- Keeps stubble and the ground off the rim of a spinning fertiliser disc under a drone.
- Datum: the underside of the spreader's drum; sizes run down from it.
- The disc is 192 mm across. Its rim's underside is at 38 mm, its middle reaches 42 mm, and its screw head 47 mm.
- Grains of 4 mm fly off level all round and should meet as little as possible.
- The drum offers two screw places, 106 mm either side of the axis. Each takes a 2.9 x 13 mm tapping screw from above, through 2.5 mm of plastic.
- The ground is at 78 mm when the aircraft stands.
- Sun, fertiliser and knocks on landing.
- 300 a year.

The grains need an open band all round, so the guard is a ring below the disc, hung on only two posts. I mould it in ASA, which stands sunlight.

The ring runs from 90 to 108 mm radius and so covers the disc's edge from below. It is 2.5 mm thick. An outer lip, 8 mm high in all, stiffens it and still ends 11 mm under the disc's rim, out of the throw. Twelve slots, 6 mm wide, let fallen grains through. The underside lies at 57 mm, 21 mm off the ground.

The posts are 57 mm tall. Solid, they would sink and cool slowly, so each is cored from below for 45 mm. Outside and core both taper by 1.5°, which keeps the wall at 2.3 mm and lets the part leave the mould. The top 12 mm has only a 2.3 mm hole, which the tapping screw enters by 10.5 mm; less its point, it bites fully for about 8 mm.

The part in FreeCAD (millimetres):

```python
"""Spreader guard. Heights run up from the ring's underside; the posts meet the drum's underside at z = 57."""

import FreeCAD as App
import Part
from FreeCAD import Vector

DRUM_EAR_X = 106
GUARD_Z, GUARD_R = -57, 108
UP = Vector(0, 0, 1)


def half_section(*corners):
    """An outline in (radius, z), to be revolved."""
    points = [Vector(x, 0, z) for x, z in corners]
    return Part.Face(Part.makePolygon(points + points[:1]))


def slot(x, length, width):
    """A flat slot centred at (x, 0), its length along y."""
    w, s = width / 2, (length - width) / 2
    a, b = Vector(x - w, -s, 0), Vector(x + w, -s, 0)
    c, d = Vector(x + w, s, 0), Vector(x - w, s, 0)
    edges = [
        Part.Arc(a, Vector(x, -length / 2, 0), b).toShape(),
        Part.LineSegment(b, c).toShape(),
        Part.Arc(c, Vector(x, length / 2, 0), d).toShape(),
        Part.LineSegment(d, a).toShape(),
    ]
    return Part.Face(Part.Wire(edges))


r, h = GUARD_R, -GUARD_Z
section = half_section((r - 18, 0), (r, 0), (r - 0.2, 8), (r - 2.4, 8), (r - 2.6, 2.5), (r - 17.9, 2.5))
guard = section.revolve(Vector(0, 0, 0), UP, 360)

opening = slot(r - 9, 26, 6).extrude(UP * 3)
guard = guard.cut([opening.rotated(Vector(0, 0, 0), UP, 15 + 30 * i) for i in range(12)])

for x in (-DRUM_EAR_X, DRUM_EAR_X):
    foot = Vector(x, 0, 0)
    guard = guard.fuse(Part.makeCone(12 / 2, 9 / 2, h, foot, UP)).removeSplitter()
    guard = guard.cut(Part.makeCone(7.4 / 2, 5 / 2, h - 12, foot, UP))
    guard = guard.cut(Part.makeCylinder(2.3 / 2, h, foot, UP))

result = guard.removeSplitter()
Part.show(result)
```
